An aluminium pan gives an induction hob nothing to heat. This piece, set in the pan's underside, supplies the magnetic layer and passes its heat to the base.

- Work on zones of 180 to 210 mm.
- Lie flush with the underside, a shallow hollow 0.8 mm deep at the axis that runs out at 93 mm radius.
- Stay within 93 mm radius and 2 mm of depth; the base is 4.5 mm thick.
- Stay tight against the base over its whole face, from 20 to 220 °C. The aluminium grows by 23 × 10⁻⁶ per K. It is soft, and flows under a press.
- Need no lining up when it is fitted.
- Resist rust from washing.
- 50,000 a year.

Ferritic stainless 430 is magnetic and resists rust. It grows less than the aluminium: 12.5 × 10⁻⁶ × 200 K × 92 mm = 0.23 mm at the edge. The disc must therefore be held all over, not just at its rim.

It is 184 mm across and 0.5 mm thick, with a 28 mm bore and 162 holes of 4 mm in rings 12 mm apart. The steel round every hole, and along the rim and the bore, is sunk 0.7 mm into the base over a width of 1.2 mm, with a 45° flank. Aluminium can then flow through and spread over the edge while staying above the underside.

The disc is pierced and blanked flat. The press that sets it into the base also gives it its crown and sunk edges, so the pan needs no matching pockets and the disc can go in at any angle.

The part in FreeCAD (millimetres):

```python
"""Induction disc."""

import FreeCAD as App
import Part
from FreeCAD import Vector
from math import asin, degrees

base_t = 4.5
ring_r, hollow = 93, 0.8  # the pan stands on the flat ring from ring_r outwards; inside it the base is hollow
disc_d, disc_bore, disc_t = 184, 28, 0.5
lock_d, lock_pitch, lock_rings = 4, 12, range(2, 8)  # ring k lies k pitches from the axis and has 6 k holes
edge_sink, edge_w = 0.7, 1.2  # depth and width of a sunk edge


def on_dome(r, turn, radius, top):
    """A place on a dome, r from the axis: z is square to it, x points to the rim."""
    return (
        App.Placement(Vector(0, 0, 0), App.Rotation(Vector(0, 0, 1), turn))
        * App.Placement(Vector(0, 0, top - radius), App.Rotation(Vector(0, 1, 0), degrees(asin(r / radius))))
        * App.Placement(Vector(0, 0, radius), App.Rotation())
    )


hollow_r = (ring_r**2 + hollow**2) / (2 * hollow)
locks = [on_dome(k * lock_pitch, 60 * n / k, hollow_r, hollow) for k in lock_rings for n in range(6 * k)]
disc_edges = [
    (d / 2, on_dome(d / 2, 0, hollow_r, hollow).Base.z, inward)
    for d, inward in ((disc_bore, 1), (disc_d, -1))
]


def hob_ball(lift=0):
    """The ball on which the hollow hob face lies, or a face lift above it."""
    ball = Part.makeSphere(hollow_r + lift)
    ball.rotate(Vector(0, 0, 0), Vector(0, 1, 0), 90)  # poles and seam away from the disc
    ball.translate(Vector(0, 0, hollow - hollow_r))
    return ball


def at_locks(shape):
    """The shape at each of the lock holes."""
    shapes = []
    for place in locks:
        placed = shape.copy()
        placed.Placement = place
        shapes.append(placed)
    return shapes


def under_disc(lift):
    """All that lies under the induction disc's lower face (lift 0) or its upper face (lift disc_t)."""
    flank = 1.5 * edge_sink  # at 45 degrees, and on into the face
    bottom = Vector(0, 0, -base_t)
    room = (
        Part.makeCylinder(disc_d / 2, 2 * base_t, bottom)
        .cut(Part.makeCylinder(disc_bore / 2, 2 * base_t, bottom))
        .common(hob_ball(lift))
    )
    rims = []
    for r, z, inward in disc_edges:
        top = z + lift + edge_sink
        profile = Part.makePolygon([
            Vector(r, 0, top),
            Vector(r + inward * edge_w, 0, top),
            Vector(r + inward * (edge_w + flank), 0, top - flank),
            Vector(r, 0, top - flank),
            Vector(r, 0, top),
        ])
        rims.append(Part.Face(profile).revolve(Vector(0, 0, 0), Vector(0, 0, 1), 360))
    seat = Part.makeCone(
        lock_d / 2 + edge_w + flank, lock_d / 2 + edge_w, flank, Vector(0, 0, lift + edge_sink - flank)
    )
    return room.multiFuse(rims + at_locks(seat))


upper, lower = under_disc(disc_t), under_disc(0)
lock_hole = Part.makeCylinder(lock_d / 2, 2 * (edge_sink + disc_t))
disc = upper.cut(lower).cut(at_locks(lock_hole))

result = disc
Part.show(result)
```
